This housing turns on a welding robot's elbow and holds the elbow and forearm-roll drives. Datum: elbow axis; x forward, y left, z up.

- Elbow reducer at y −57: pilot 124, sixteen M6 on 135. Motor face 42 mm inward: pilot 70, four M6 on 90; 42 mm shaft seal between.
- Roll axis at y 0, z 150. Reducer face x 240: pilot 70, twelve M3 on 82. Forearm bearing 95 × 10 at x 277, free to float endways; its cap at x 290 has six M4 on 105.
- Roll shaft bearing 37 × 7 at x −24; the roll motor's plate on the same face, centred at z 92.
- Right side: feeder shelf, four M6 at x −56 and 24, z 148 and 186; stop block near x 75, z 120; M25 gland at (72, 171).
- Lower arm: 10 mm setting pin, along y at (121, 7).
- Inside: plug bracket at y 41, two M4 at x −18, z 140 and 178; 34 mm shield tube round the roll shaft, bonded in at x −15; M6 grease nipple for the elbow reducer on the motor face, at (−49, 0).
- Belt, plugs and coupling must be reachable.
- Peak torque: elbow 412 N m, roll 56 N m.
- Spatter and dust outside.
- 400 a year.

Two drives at right angles, with bearings to line up along 300 mm, call for one rigid piece. I cast it in sand from A356 over a single core, age it to T6 and machine it from five sides.

The left side is open to a cover face at y 55, so motors, belt and plugs go in from there. A rear window gives access to the belt and pulleys, and one under the nose to the shaft coupling. Walls are about 7 to 9 mm.

A 12 mm bulkhead carries the roll motor and the shaft's bearing on one milled face, which keeps the belt's two axes parallel. A 14 mm web in the nose takes the roll reducer. The forearm bearing's seat is 0.02 mm over size and leaves 0.4 mm each way, so only the reducer locates the forearm endways. Reducer and stop block share the plane at y −57, and one setting faces both.

The part in CadQuery (millimetres):

```python
"""Elbow housing."""

import math
import cadquery as cq

ROLL_Z = 150  # forearm line above the elbow axis
STOCK = 3  # machining stock on castings
DRAFT = 1.5
LEAD_IN = 0.5
BOND = 0.03  # goes onto a bore whose bearing slips in on retaining compound
SLIP = 0.02  # goes onto a bore in which a bearing's outer ring floats
PITCH = {3: 0.5, 4: 0.7, 6: 1}
TAP_DRILL = {3: 2.5, 4: 3.3, 6: 5}
CENTRE = [(0, 0)]
TOOLING_D = 8.5  # holes that hold a large casting on its fixture
WAY = {"+X": cq.Vector(1, 0, 0), "-X": cq.Vector(-1, 0, 0), "+Y": cq.Vector(0, 1, 0), "-Y": cq.Vector(0, -1, 0), "+Z": cq.Vector(0, 0, 1), "-Z": cq.Vector(0, 0, -1)}
PLANES = {"X": "YZ", "Y": "XZ", "Z": "XY"}


def spot(side, level, u=0, v=0):
    return {"X": (level, u, v), "Y": (u, level, v), "Z": (u, v, level)}[side[1]]


def seat(side, level, u=0, v=0):
    """The place of a part whose z axis stands out of that face."""
    return cq.Location(cq.Plane(origin=spot(side, level, u, v), xDir=spot(side, 0, 1, 0), normal=WAY[side]))


def polar(r, angle, centre=(0, 0)):
    return centre[0] + r * math.cos(math.radians(angle)), centre[1] + r * math.sin(math.radians(angle))


def ring(count, circle, start=0, centre=(0, 0)):
    return [polar(circle / 2, start + 360 * k / count, centre) for k in range(count)]


def grid(us, vs):
    return [(u, v) for u in us for v in vs]


def both(size):
    return -size, size


def rect(u0, u1, v0, v1, r=0):
    return [(u0, v0, r), (u1, v0, r), (u1, v1, r), (u0, v1, r)]


def disc(d, centre=(0, 0)):
    return rect(centre[0] - d / 2, centre[0] + d / 2, centre[1] - d / 2, centre[1] + d / 2, d / 2)


def tangent(point, centre, r, way):
    """The angle at which a line from the point touches the circle, to run on (1) or come off (-1) anticlockwise."""
    du, dv = point[0] - centre[0], point[1] - centre[1]
    return math.degrees(math.atan2(dv, du) + way * math.acos(r / math.hypot(du, dv)))


def sweep_round(centre, r, first, last):
    """Corners that give an anticlockwise arc between two angles."""
    quarter = (last - first) % 360 / 4
    return [(*polar(r / math.cos(math.radians(quarter)), first + k * quarter, centre), r) for k in (1, 3)]


def bends_of(corners):
    """Each corner (u, v, radius) with the directions that enter and leave it, and its angle."""
    points = [cq.Vector(c[0], c[1]) for c in corners]
    for k, corner in enumerate(corners):
        into, out = (points[k] - points[k - 1]).normalized(), (points[(k + 1) % len(points)] - points[k]).normalized()
        yield points[k], corner[2] if len(corner) > 2 else 0, into, out, math.atan2(into.cross(out).z, into.dot(out))


def inset(corners, by):
    """An anticlockwise outline, moved inward."""
    moved = []
    for point, r, into, out, angle in bends_of(corners):
        point = point + cq.Vector(-into.y - out.y, into.x + out.x) * (by / (1 + math.cos(angle)))
        moved.append((point.x, point.y, r and max(r - math.copysign(1, angle) * by, 2)))
    return moved


def outline(corners, side, level=0):
    """The wire of a polygon with rounded corners."""
    turns = []
    for point, r, into, out, angle in bends_of(corners):
        cut_back = r * math.tan(abs(angle) / 2)
        crest = point + (out - into).normalized() * (r / math.cos(angle / 2) - r) if r else point
        turns.append((point - into * cut_back, crest, point + out * cut_back))
    first = turns[0][0]
    path = cq.Workplane(PLANES[side[1]], origin=spot(side, level)).moveTo(first.x, first.y)
    for (start, crest, end), following in zip(turns, turns[1:] + turns[:1]):
        if (end - start).Length > 1e-6:
            path = path.threePointArc((crest.x, crest.y), (end.x, end.y))
        if (following[0] - end).Length > 1e-5:
            path = path.lineTo(following[0].x, following[0].y)
    return path.wire().val()


def prism(side, level, corners, height, draft=0, edge=0):
    """An outline extruded out of that side, with draft and a radius round its top."""
    foot = outline(corners, side, level)
    if draft:
        top = outline(inset(corners, height * math.tan(math.radians(draft))), side, level).translate(WAY[side] * height)
        solid = cq.Solid.makeLoft([foot, top], True)
    else:
        solid = cq.Solid.extrudeLinear(foot, [], WAY[side] * height)
    if edge:
        end = side.replace("+", ">").replace("-", "<")
        solid = solid.fillet(edge, solid.faces(end).Edges())
    return cq.Workplane(obj=solid)


def parted(axis, level, corners, above, below, edge=0, draft=DRAFT):
    """Both halves of a cast body, drafted away from its parting."""
    return prism("+" + axis, level, corners, above, draft, edge).add(prism("-" + axis, level, corners, below, draft, edge))


def turned(profile, axis="Z", centre=(0, 0)):
    """A profile of (radius, level, corner radius) revolved about an axis of the piece."""
    solid = cq.Solid.revolve(outline(profile, "+Y"), [], 360, cq.Vector(0, 0, 0), cq.Vector(0, 0, 1))
    return cq.Workplane(obj=solid.moved(seat("+" + axis, 0, *centre)))


def blended(body, addition, radius):
    """Joins a boss, pad or lug to the body and rounds the inside corners that it leaves."""
    joined = body.union(addition)
    old = body.edges().vals() + addition.edges().vals()
    new = cq.Compound.makeCompound(joined.edges().vals()).cut(*old)
    return joined.newObject(new.Edges()).fillet(radius)


def holes(side, level, at, profile):
    """A turned tool at each point of that face."""
    tool = turned(profile).val()
    return cq.Workplane().add([tool.moved(seat(side, level, *point)) for point in at])


def drilled(side, level, at, d, depth):
    return holes(side, level, at, [(0, 0), (d / 2, 0), (d / 2, -depth), (0, -depth)])


def bored(side, level, at, d, depth):
    """A round seat, finished to H7, with a lead-in."""
    r = d / 2
    return holes(side, level, at, [(0, 0), (r + LEAD_IN, 0), (r, -LEAD_IN), (r, -depth), (0, -depth)])


def tapped(side, level, at, size, depth):
    """A blind thread with its tap drill's hole under it."""
    r, pilot = size / 2, TAP_DRILL[size] / 2
    drill_depth = depth + 3 * PITCH[size]
    return holes(side, level, at, [(0, 0), (r, 0), (r, -depth), (pilot, -depth), (pilot, -drill_depth),
                                   (0, -drill_depth - pilot * math.tan(math.radians(20)))])


ELBOW_SERVO = dict(pilot=70, pilot_h=3, circle=90, screw=6, screws=4)
SMALL = dict(d=145, pilot=124, back=18, circle=135, screw=6, gap=42, seal=42, grease=49, chamber=70)
CASE_SCREWS = 16
GREASE_ANGLES = {"elbow": 180}
ROLL_WAVE = dict(d=90, circle=82, screws=12)
ROLL_PILOT = 70
BEARINGS = {"6805": dict(bore=25, d=37, width=7), "6815": dict(bore=75, d=95, width=10)}

SETTING_PIN = 10
ELBOW_PIN_AT = (121, 7)
ELBOW_FACE_Y = -57
HOUSING_Y, HOUSING_R, HOUSING_TOP, HOUSING_FRONT, HOUSING_REAR, HOUSING_WALL = 55, 80, 208, 104, -88, 7
ELBOW_MOTOR_Y = ELBOW_FACE_Y + SMALL["gap"]
NOSE_R, NOSE_END = 57, 290
ROLL_AT = (0, ROLL_Z)
ROLL_FACE_X, ROLL_WEB = 240, 14
BULKHEAD_X, BULKHEAD_T, BULKHEAD_Y, ROLL_MOTOR_Z = -24, 12, 41, 92
LINK_PLATE_SCREWS = grid([BULKHEAD_X + BULKHEAD_T / 2], (140, 178))  # in the bulkhead's edge
ROLL_PLATE_SCREWS = grid(both(25), (ROLL_MOTOR_Z - 38, ROLL_MOTOR_Z + 38))
SHIELD_D = 34
SHIELD_COLLAR = 2
SHIELD_BOSS_D = 44
SHIELD_BOSS_X = 2
REAR_X = -89
REAR_WINDOW = rect(-35, 35, 44, 184, 8)
REAR_SCREWS = grid(both(41), (44, 114, 184))
HATCH_Z = 90
HATCH_WINDOW = rect(162, 224, -23, 23, 10)
HATCH_SCREWS = grid((154, 213, 272), both(31))
SHELF_SCREWS = grid((-56, 24), (148, 186))
HARNESS_AT, HARNESS_D = (72, 171), 25
BLOCK_REAR = 43
BLOCK_LOW = 93
BLOCK_SCREWS, BLOCK_DOWELS = [(56, 104), (86, 104), (75, 130)], [(55, 133), (89, 119)]
CHIN, NAPE = (HOUSING_FRONT, 70, 60), (HOUSING_REAR, 26, 60)
HOUSING_OUTLINE = [*sweep_round((0, 0), HOUSING_R, tangent(NAPE, (0, 0), HOUSING_R, 1), tangent(CHIN, (0, 0), HOUSING_R, -1)), CHIN, (HOUSING_FRONT, HOUSING_TOP, 16), (HOUSING_REAR, HOUSING_TOP, 20), NAPE]
COVER_R, COVER_CHIN, COVER_NAPE = HOUSING_R - 4, (91, 38, 40), (-83, 30, 60)
COVER_OUTLINE = [*sweep_round((0, 0), COVER_R, tangent(COVER_NAPE, (0, 0), COVER_R, 1), tangent(COVER_CHIN, (0, 0), COVER_R, -1)), COVER_CHIN, (98, 110, 100), (98, 203, 16), (-83, 203, 16), COVER_NAPE]
COVER_SCREWS = [(88, 193), (-73, 193), (-76, 105), (91, 110), (79, 26), polar(70, 300), polar(70, 230)]
CAP_SCREWS = ring(6, 105, 30, ROLL_AT)
NOSE_BEARING, SHAFT_BEARING = BEARINGS["6815"], BEARINGS["6805"]
NOSE_FLOAT, CAP_SPIGOT = 0.4, 3
NOSE_BEARING_X = NOSE_END - CAP_SPIGOT - NOSE_FLOAT - NOSE_BEARING["width"]
NOSE_SEAT_X = NOSE_BEARING_X - NOSE_FLOAT
SHIELD_X = BULKHEAD_X + SHAFT_BEARING["width"] + SHIELD_COLLAR
HOUSING_TOOLING = [(116, 62), ELBOW_PIN_AT]  # in the gusset's boss and in the lug

# cast body
housing = prism("+Y", 0, HOUSING_OUTLINE, HOUSING_Y + 2, DRAFT, 4).union(prism("-Y", 0, HOUSING_OUTLINE, HOUSING_Y, DRAFT, 7))
nose = turned([(0, 96), (NOSE_R - 5, 96), (NOSE_R - 4, 106, 10), (NOSE_R + 4, 122, 20), (NOSE_R, NOSE_END + STOCK), (0, NOSE_END + STOCK)], "X", ROLL_AT)
housing = blended(housing, nose, 8)
housing = (
    housing
    .union(parted("Y", 0, rect(80, 128, 160, HOUSING_TOP - 0.5, 3), 30, 30, 10))  # carries the housing's top line on into the nose
    .union(parted("Y", 0, rect(REAR_X - 3.5, -78, 31, 197, 3), 51, 51, 0, 1))
    .union(parted("Y", 0, rect(144, 282, HATCH_Z - 3.5, 125, 3), 40, 40, 0, 1))
    .union(prism("-Y", 4 - HOUSING_Y, disc(SMALL["d"] + 8), -ELBOW_FACE_Y + STOCK + 4 - HOUSING_Y, 5))
    .union(prism("-Y", 4 - HOUSING_Y, rect(-67, 92, 127, 197, 10), -ELBOW_FACE_Y + 4 - HOUSING_Y, 5))
    .union(prism("-Y", 4 - HOUSING_Y, rect(BLOCK_REAR - 2, 97, BLOCK_LOW - 2, 146, 6), -ELBOW_FACE_Y + STOCK + 4 - HOUSING_Y, 5))
)
housing = blended(housing, parted("Y", 0, [(70, -2, 4), (132, -6, 6), (134, 16, 6), (80, 36, 4)], 46, 12, 3), 5)  # lug under the nose
housing = housing.union(parted("Y", 0, [(90, 38, 6), (132, 44, 16), (140, 100, 6), (90, 100, 6)], 34, 14, 4))  # gusset under the nose
housing = blended(housing, prism("+Y", 28, disc(26, HOUSING_TOOLING[0]), 14, 6, 4), 3)

# cored room
beyond = 6
floor, hole = 9 - HOUSING_Y, SMALL["seal"] / 2 - STOCK
pilot_floor, pad = ELBOW_FACE_Y + SMALL["back"] + 2 - STOCK, ELBOW_MOTOR_Y + 2
pilot_r = SMALL["pilot"] / 2 - STOCK
slot = rect(-33, HOUSING_Y + 20, ROLL_MOTOR_Z - 33, ROLL_MOTOR_Z + 33, 5)
bulkhead = (
    cq.Workplane(origin=(BULKHEAD_X - 2, floor - 1, 44))
    .box(BULKHEAD_T + 2, BULKHEAD_Y - floor + 1, HOUSING_TOP - 44, centered=False)
    .cut(prism("+X", BULKHEAD_X - 5, slot, 25))
)
room = (
    prism("+Y", floor, inset(HOUSING_OUTLINE, HOUSING_WALL + 1), HOUSING_Y - 11 - floor)
    .union(prism("+Y", HOUSING_Y - 13, inset(COVER_OUTLINE, 12), 13 + beyond))
    .cut(turned([(0, floor - 1), (78, floor - 1), (77, -33, 4), (59, -31.5, 3), (55, pad, 2), (0, pad)], "Y"))
    .cut(bulkhead)
    .cut(prism("+X", BULKHEAD_X, disc(SHIELD_BOSS_D + 2, ROLL_AT), SHIELD_BOSS_X - BULKHEAD_X, 2, 2))
    .union(turned([(0, 85), (44, 85), (44, 112), (NOSE_R - HOUSING_WALL, 124), (NOSE_R - HOUSING_WALL, ROLL_FACE_X - ROLL_WEB, 4), (31, ROLL_FACE_X - ROLL_WEB), (31, ROLL_FACE_X + STOCK),
                   (42, ROLL_FACE_X + STOCK, 2), (42, NOSE_END + beyond), (0, NOSE_END + beyond)], "X", ROLL_AT))
    .union(prism("-X", -70, REAR_WINDOW, -REAR_X - 70 + beyond))
    .union(prism("-Z", 120, HATCH_WINDOW, 120 - HATCH_Z + beyond))
    .union(turned([(0, ELBOW_FACE_Y - beyond), (pilot_r, ELBOW_FACE_Y - beyond), (pilot_r, pilot_floor, 2), (SMALL["chamber"] / 2, pilot_floor, 2), (SMALL["chamber"] / 2, ELBOW_MOTOR_Y - 13, 3),
                   (hole, ELBOW_MOTOR_Y - 13), (hole, 0), (0, 0)], "Y"))
)
casting = housing.cut(room)

# machined features
reducer_floor = SMALL["back"] + 2
grease = [polar(SMALL["grease"], GREASE_ANGLES["elbow"])]
case_holes = ring(CASE_SCREWS, SMALL["circle"], 180 / CASE_SCREWS)
servo_holes = ring(ELBOW_SERVO["screws"], ELBOW_SERVO["circle"], 45)
wave_holes = ring(ROLL_WAVE["screws"], ROLL_WAVE["circle"], 180 / ROLL_WAVE["screws"], ROLL_AT)
cuts = [
    drilled("+Y", 46, HOUSING_TOOLING, TOOLING_D, 77),  # tooling holes
    drilled("-Y", ELBOW_FACE_Y, SHELF_SCREWS, 6, 11),  # shelf screws
    prism("+Y", HOUSING_Y, rect(HOUSING_REAR - 6, HOUSING_FRONT + 1, -HOUSING_R - 2, HOUSING_TOP + 2), STOCK + 1),  # cover face
    tapped("+Y", HOUSING_Y, COVER_SCREWS, 4, 9),  # cover screws
    prism("+Y", ELBOW_MOTOR_Y, rect(*both(42), *both(42), 10), STOCK),  # elbow motor face
    drilled("+Y", ELBOW_MOTOR_Y + STOCK, grease, 16, STOCK),  # grease nipple seat
    prism("-Y", ELBOW_FACE_Y, disc(SMALL["d"] + 12), STOCK + 1),  # elbow reducer face
    bored("-Y", ELBOW_FACE_Y, CENTRE, SMALL["pilot"], reducer_floor),  # elbow reducer pilot
    tapped("-Y", ELBOW_FACE_Y, case_holes, SMALL["screw"], 1.75 * SMALL["screw"] + 1),  # elbow reducer screws
    bored("+Y", ELBOW_MOTOR_Y, CENTRE, ELBOW_SERVO["pilot"], ELBOW_SERVO["pilot_h"] + 1),  # elbow motor pilot
    bored("+Y", ELBOW_MOTOR_Y - ELBOW_SERVO["pilot_h"] - 1, CENTRE, SMALL["seal"], SMALL["gap"] - reducer_floor - ELBOW_SERVO["pilot_h"]),  # elbow seal seat
    prism("-Y", ELBOW_FACE_Y, rect(BLOCK_REAR - 5, 101, BLOCK_LOW - 5, 149, 8), STOCK),  # stop block seat
    drilled("-Y", ELBOW_FACE_Y, BLOCK_SCREWS, 6, 12),  # stop block screws
    drilled("-Y", ELBOW_FACE_Y, BLOCK_DOWELS, 6, 12),  # stop block dowels
    drilled("-Y", ELBOW_FACE_Y, [HARNESS_AT], HARNESS_D, 11),  # harness gland
    prism("+X", NOSE_END, disc(2 * NOSE_R + 4, ROLL_AT), STOCK + 1),  # nose face
    bored("+X", NOSE_END, [ROLL_AT], NOSE_BEARING["d"] + SLIP, NOSE_END - NOSE_SEAT_X),  # forearm bearing seat
    drilled("+X", NOSE_SEAT_X, [ROLL_AT], ROLL_WAVE["d"] + 1, NOSE_SEAT_X - ROLL_FACE_X),  # roll reducer room
    bored("+X", ROLL_FACE_X, [ROLL_AT], ROLL_PILOT, ROLL_WEB + 1),  # roll reducer pilot
    tapped("+X", NOSE_END, CAP_SCREWS, 4, 10),  # nose cap screws
    prism("-X", REAR_X, rect(-54, 54, 28, 200), 5),  # rear cover face
    drilled("-X", REAR_X, REAR_SCREWS, 4, 12),  # rear cover screws
    prism("-X", BULKHEAD_X, rect(-33.5, 33.5, 45, 174, 8), 42),  # motor plate seat
    bored("-X", BULKHEAD_X, [ROLL_AT], SHAFT_BEARING["d"] + BOND, SHIELD_X - BULKHEAD_X),  # drive shaft bearing seat
    drilled("-X", SHIELD_X, [ROLL_AT], SHIELD_D, SHIELD_BOSS_X - SHIELD_X + 1),  # shaft shield seat
    prism("-Z", HATCH_Z, rect(142, 290, -46, 46), 5),  # hatch face
    tapped("-Z", HATCH_Z, HATCH_SCREWS, 4, 8),  # hatch screws
    tapped("+Y", ELBOW_MOTOR_Y, servo_holes, ELBOW_SERVO["screw"], 1.75 * ELBOW_SERVO["screw"] + 1),  # elbow motor screws
    drilled("+Y", ELBOW_MOTOR_Y, grease, TAP_DRILL[6], SMALL["gap"] - reducer_floor),  # elbow grease way
    tapped("+Y", ELBOW_MOTOR_Y, grease, 6, 8),  # elbow grease nipple
    tapped("+X", ROLL_FACE_X, wave_holes, 3, 8),  # roll reducer screws
    tapped("-X", BULKHEAD_X, ROLL_PLATE_SCREWS, 4, 8.2),  # motor plate screws
    tapped("+Y", BULKHEAD_Y, LINK_PLATE_SCREWS, 4, 10),  # plug bracket screws
    drilled("+Y", 46, [ELBOW_PIN_AT], SETTING_PIN, 59),  # setting pin
]

result = casting.cut(cq.Workplane().add([tool for cut in cuts for tool in cut.vals()]))
```
